We need the belly cover of a spraying drone, 3,000 a year, for sun, rain and chemical drift. Datum: body centre, z = 0 at the arms' axes, y toward the tail.

- It hangs from M3 pillars at (±30, ±96) and (±102, ±24), under a plate whose underside is at z = -25.
- A hood meets it at z = 0. The hood's 5.5 mm hexagonal stays come down at (±40, -142) and (±40, 132), and are screwed from below.
- Four arms leave at 45 degrees to the axes, through rubber collars that need 46 mm holes in walls 159 mm from the centre.
- Leg fittings sit under the plate at (±112, ±65). Their flanges reach 27.5 mm inward, 13 mm outward and 22.5 mm to either side. The legs lean out 20 degrees and pass downward.
- Cable ports: 14 mm at (±45, -50), (-45, 50), (-84, 0) and (0, 132); 11 mm at (86, ±10). Each 14 mm port has a rubber plug on a tether, whose stud needs a 4 mm hole 22 mm from the port's centre, toward the nose.
- A hexagonal lamp window, 26 mm across corners, sits in the tail at y = 172.
- The battery needs everything below z = -50.

ASA stands sunlight without paint, and a 2.4 mm moulded wall gives the tray its shape in one shot. The mould parts at the seam, and the floor lies at z = -45.

Eight towers rise from the floor to the plate. Each screw sits in a well and clamps only 2.4 mm of plastic against the plate, so the floor is not pulled up.

The legs pass through four open wells. Their walls end 2 mm under the plate, where a strip of foam can seal them, so water thrown up the legs stays outside.

At the seam a 3 mm lip stands inside the hood's edge and sheds water. It is a lap and not a seal. What gets past it leaves by two open 6 mm drain holes, at (0, -150) and (20, 142), ahead of the battery and behind it. Without them it would stay in the tray, because plugs, grommets and screws fill every other hole in the floor. Over 4 mm holes, surface tension could hold up to 5 mm of water on the floor; over these it is half that. Each arm hole is half here and half in the hood. Its sides lean 5 degrees, because core and cavity shut on each other there. Four cups in the floor, 6.8 mm wide, lead the hood's stays to their screw holes.

The part in build123d (millimetres):

```python
"""Lower shell."""

import math
from build123d import *

ARM_Z = 422  # arm axes and shell seam over the ground
ARM_ANGLES = (45, 135, 225, 315)
DRAFT = 1
SLOPE = math.tan(math.radians(DRAFT))
CLEAR_M3 = 3.4
DOWN = (Align.CENTER, Align.CENTER, Align.MAX)
SHELL_WALL = 2.4
SHELL_FILLET = 1.2
ARM_FACE = 225  # the arms leave through walls on |x| + |y| = ARM_FACE
ARM_FACE_R = ARM_FACE / math.sqrt(2)
NOSE_PLAN = [(0, -185, 9, 2), (66, 66 - ARM_FACE, 20, 1.5), (139, 139 - ARM_FACE, 9, 4)]
TAIL_Y = 172
TAIL_PLAN = [(123, 28, 60, 4), (139, ARM_FACE - 139, 9, 1.5), (67, ARM_FACE - 67, 16, 2), (24, TAIL_Y, 12, 1)]
SEAM_PLAN = [*NOSE_PLAN, (123, -10.6, 30, 4), *TAIL_PLAN]
BELLY_ROWS = [(0, 0), (-30, 0.8), (-33, 1.8), (-35.5, 4.5), (-45, 22)]  # lower shell: z, inset
BELLY_Z = BELLY_ROWS[-1][0]
LIP_HEIGHT, LIP_INSET, LIP_PLAY = 3, 1.25, 0.25  # lap at the seam, which sheds water
ARM_HOLE_D, SHUT_OFF = 46, 5  # the notches' sides lean, where the mould's halves shut on each other
FLOOR_TOP = BELLY_Z + SHELL_WALL
STAY_CUP = (6.8, 5)
BOSS_ROWS = {-142: 30, 132: 46}
CANOPY_SCREWS = [(x, y) for y in BOSS_ROWS for x in (-40, 40)]
WELL_D = 8
PORT_D, PORTS = 14, [(-45, -50), (45, -50), (-45, 50), (-84, 0)]  # antenna, pump and radar ports
USB_PORT = (0, 132)
TETHER = (3, 22)
ANCHOR_D = 4
LEG_WELL_WALL = 3
LEG_WELL_LEDGE = 3
LEG_WELL_R = 2
LEG_SEAL_GAP = 2
GROMMET_D, LEAD_PORTS = 11, [(86, 10), (86, -10)]
BELLY_DRAIN_D, BELLY_DRAINS = 6, [(0, -150), (20, 142)]  # stay open, for water that gets past the lap
LENS_R = 13
PLATE = 2
SOCKET_HEIGHT = 46
HALF_GAP = SOCKET_HEIGHT / 2
PLATE_TOP = HALF_GAP + PLATE
BOTTOM_SIDE = 84
END_SPACERS = [(x, y) for y in (-96, 96) for x in (-30, 30)]
SIDE_SPACERS = [(x, y) for y in (-24, 24) for x in (-102, 102)]
TRACK, LEG_Y, LEAN = 498, 65, 20
FOAM_D = 40
SKID_Z = FOAM_D / 2
SIN, COS = math.sin(math.radians(LEAN)), math.cos(math.radians(LEAN))
LEG_SPAN = (ARM_Z - PLATE_TOP - SKID_Z) / COS  # to the bottom plate
SEAT_X = TRACK / 2 - LEG_SPAN * SIN
WINDOW_PLAN = [(-28.5, -4.6), (-0.4, -23.5), (-0.4, 23.5), (-28.5, 4.6)]  # the inner sides of a leg's well, from the leg's axis at the plate


def mirrored(half):
    """A whole plan, anticlockwise, from its right half: (x, y, radius, lean of the wall that follows)."""
    left = [(-x, y, r, half[k - 1][3]) for k, (x, y, r, _) in enumerate(half) if x][::-1]
    if half[0][0]:
        left[-1] = (*left[-1][:3], half[0][3])
    return half + left


def plan_face(half, z=0, inset=0, leaning=False):
    """The plan at height z with its walls moved in by inset, and by their lean if leaning."""
    corners = mirrored(half)
    walls = []
    for (x0, y0, _, lean), (x1, y1, _, _) in zip(corners, corners[1:] + corners[:1]):
        normal = Vector(y1 - y0, x0 - x1).normalized()
        walls.append((normal, normal.dot(Vector(x0, y0)) - inset - leaning * z * math.tan(math.radians(lean))))
    points, radii = [], []
    for (a, p), (b, q), corner in zip(walls[-1:] + walls, walls, corners):
        turn = a.X * b.Y - a.Y * b.X
        points.append(((p * b.Y - q * a.Y) / turn, (q * a.X - p * b.X) / turn, z))
        radii.append(max(corner[2] - inset * math.copysign(1, turn), 3))
    face = Face(Wire.make_polygon(points))
    for point, radius in zip(points, radii):
        face = face.fillet_2d(radius, [face.vertices().sort_by_distance(point)[0]])
    return face


def ruled(*faces):
    return Solid.make_loft([f.outer_wire() for f in faces], ruled=True)


def rounded_polygon(points, radius):
    with BuildSketch() as outline:
        Polygon(*points, align=None)
        fillet(outline.vertices(), radius)
    return outline.sketch


def revolved(points, axis=Axis.Z):
    """A profile of (radius, height) turned about Z, or of (length, radius) about X."""
    with BuildPart() as part:
        with BuildSketch(Plane.XZ if axis == Axis.Z else Plane.XY):
            Polygon(*points, align=None)
        revolve(axis=axis)
    return part.part


def side_box(x0, x1, y0, y1, z0, z1):
    return Solid.make_box(x1 - x0, y1 - y0, z1 - z0, Plane((x0, y0, z0)))


def shell_openings(toward):
    """What the seam is cut back for, open toward the other shell (+1 up, -1 down): the four collars and the tail lens."""
    r, lean = ARM_HOLE_D / 2, math.radians(SHUT_OFF)
    tangent, mouth = (r * math.cos(lean), -toward * r * math.sin(lean)), (r / math.cos(lean) + 10 * math.tan(lean), 10 * toward)
    with BuildPart() as arm:
        with BuildSketch(Plane.YZ.offset(ARM_FACE_R - 6)):
            with BuildLine():
                ThreePointArc(tangent, (0, -toward * r), (-tangent[0], tangent[1]))
                Polyline(tangent, mouth, (-mouth[0], mouth[1]), (-tangent[0], tangent[1]))
            make_face()
        extrude(amount=12, dir=(1, 0, 0))
        split(bisect_by=Plane((ARM_FACE_R + 4, 0, 0), z_dir=(math.cos(lean), 0, -toward * math.sin(lean))), keep=Keep.BOTTOM)
    with BuildPart() as part:
        with BuildSketch(Plane.XZ.offset(-TAIL_Y - 6)):
            RegularPolygon(LENS_R + LIP_PLAY, 6)
            with Locations((0, 7 * toward)):
                Rectangle(2 * (LENS_R + LIP_PLAY), 14)
        extrude(amount=11)
        split(bisect_by=Plane((0, TAIL_Y + 3, 0), z_dir=(0, math.cos(lean), -toward * math.sin(lean))), keep=Keep.BOTTOM)
        add([Rot(0, 0, angle) * arm.part for angle in ARM_ANGLES])
    return part.part


SPACERS = SIDE_SPACERS + END_SPACERS
PLUGGED = PORTS + [USB_PORT]
WELL_RIM = -PLATE_TOP - LEG_SEAL_GAP


def side_wall(y, inset):
    """The point at y on the lower shell's right side, between the arms, moved in by inset."""
    (x0, y0), (x1, y1) = (corner[:2] for corner in (TAIL_PLAN[:2] if y > 0 else SEAM_PLAN[2:4]))
    slope = (x1 - x0) / (y1 - y0)
    return x0 + slope * (y - y0) - inset * math.hypot(1, slope), y


def well_plan(end, grown, inset):
    """The right front (end -1) or rear (1) leg's well: its inner sides moved out by grown, its outer side inset from the shell's."""
    inner = [(SEAT_X + x - grown * (1 if abs(y) < 10 else 0.3), LEG_Y + y + math.copysign(grown, y) * (0.55 if abs(y) < 10 else 1))
             for x, y in WINDOW_PLAN]
    near, far = inner[1][1], inner[2][1]
    corner = side_wall(end * (BOTTOM_SIDE - 2), inset)
    outer = [side_wall(end * near, inset), corner, (ARM_FACE - inset * math.sqrt(2) - far, end * far)]
    return ([(x, end * y) for x, y in inner[:2]] + outer + [(x, end * y) for x, y in inner[2:]])[::end]


WALL_INSET = BELLY_ROWS[1][1] + SHELL_WALL  # of the lower shell's inner face, at the wells' rims


def leg_wells(solid):
    """The four wells that the leg seats stand in, or if solid the walls round them. They rise to the seals under the bottom plate."""
    if solid:
        rows = [(WELL_RIM, LEG_WELL_WALL, WALL_INSET - 1), (BELLY_Z, LEG_WELL_WALL + 0.3, WALL_INSET - 1)]
    else:
        rows = [(WELL_RIM, 0, WALL_INSET + LEG_WELL_LEDGE), (BELLY_Z, 0.3, 0.6)]
    right = [ruled(*(Pos(0, 0, z) * rounded_polygon(well_plan(end, grown, inset), LEG_WELL_R).face() for z, grown, inset in rows)) for end in (-1, 1)]
    return right + [well.mirror(Plane.YZ) for well in right]


def belly_towers(wall):
    """The screw wells under the spacers, or with a wall the towers round them."""
    r, foot, top = WELL_D / 2 + wall, BELLY_Z - 5, wall - PLATE_TOP - SHELL_WALL
    return [Pos(spot) * revolved([(0, foot), (r + (top - foot) * SLOPE, foot), (r, top), (0, top)]) for spot in SPACERS]


def belly_body():
    """The lower shell's outside, with its lip and its wells."""
    with BuildPart() as part:
        add(ruled(*(plan_face(SEAM_PLAN, z, inset) for z, inset in BELLY_ROWS)))
        add(ruled(*(plan_face(SEAM_PLAN, z, LIP_INSET, True) for z in (0, LIP_HEIGHT))))
        add(belly_towers(0), mode=Mode.SUBTRACT)
    return part.part


def belly_room():
    """The room in the lower shell, less its towers, the walls of the leg wells, and the cups that lead the canopy's stays in."""
    rows = [(LIP_HEIGHT + 1, SHELL_WALL - 0.1), (-29.6, WALL_INSET), (-31.8, 3.9), (-33.6, 5.9), (FLOOR_TOP, 22.6)]
    r, depth = STAY_CUP[0] / 2, STAY_CUP[1]
    cup = revolved([(r, -1), (r + 3.4, -1), (r + 3.4, 0), (r + 2.7, 0.3), (r + 2.4, 1), (r + 2.3, depth), (r + 1.6, depth), (r + 0.05, depth - 3)])
    with BuildPart() as part:
        add(ruled(*(plan_face(SEAM_PLAN, z, inset) for z, inset in rows)))
        add(belly_towers(SHELL_WALL), mode=Mode.SUBTRACT)
        fillet([edge for edge in part.edges(Select.NEW) if edge.center().Z < FLOOR_TOP + 6], SHELL_FILLET)
        with BuildPart(mode=Mode.INTERSECT) as over_floor:
            add(side_box(-200, 200, -200, 200, FLOOR_TOP, 10))
            add(leg_wells(True), mode=Mode.SUBTRACT)
            fillet([edge for foot in over_floor.faces().sort_by(Axis.Z)[0].inner_wires() for edge in foot.edges()], SHELL_FILLET)
        add([Pos(x, y, FLOOR_TOP) * cup for x, y in CANOPY_SCREWS], mode=Mode.SUBTRACT)
    return part.part


def belly_holes():
    """The holes through the lower shell's floor: leg wells, ports and their plugs' anchors, leads, drains and screws."""
    with BuildPart() as part:
        add(leg_wells(False))
        for spots, d, top in ((PLUGGED, PORT_D, -40), ([(x, y - TETHER[1]) for x, y in PLUGGED], ANCHOR_D, -40),
                              (LEAD_PORTS, GROMMET_D, -40), (BELLY_DRAINS, BELLY_DRAIN_D, -40),
                              (CANOPY_SCREWS, CLEAR_M3, -40), (SPACERS, CLEAR_M3, 1 - PLATE_TOP)):
            with Locations(*[(x, y, top) for x, y in spots]):
                Cylinder(d / 2, 7, align=DOWN)
    return part.part


with BuildPart() as part:
    add(belly_body())
    add(belly_room(), mode=Mode.SUBTRACT)
    add(belly_holes(), mode=Mode.SUBTRACT)
    add(shell_openings(1), mode=Mode.SUBTRACT)

result = part.part
```
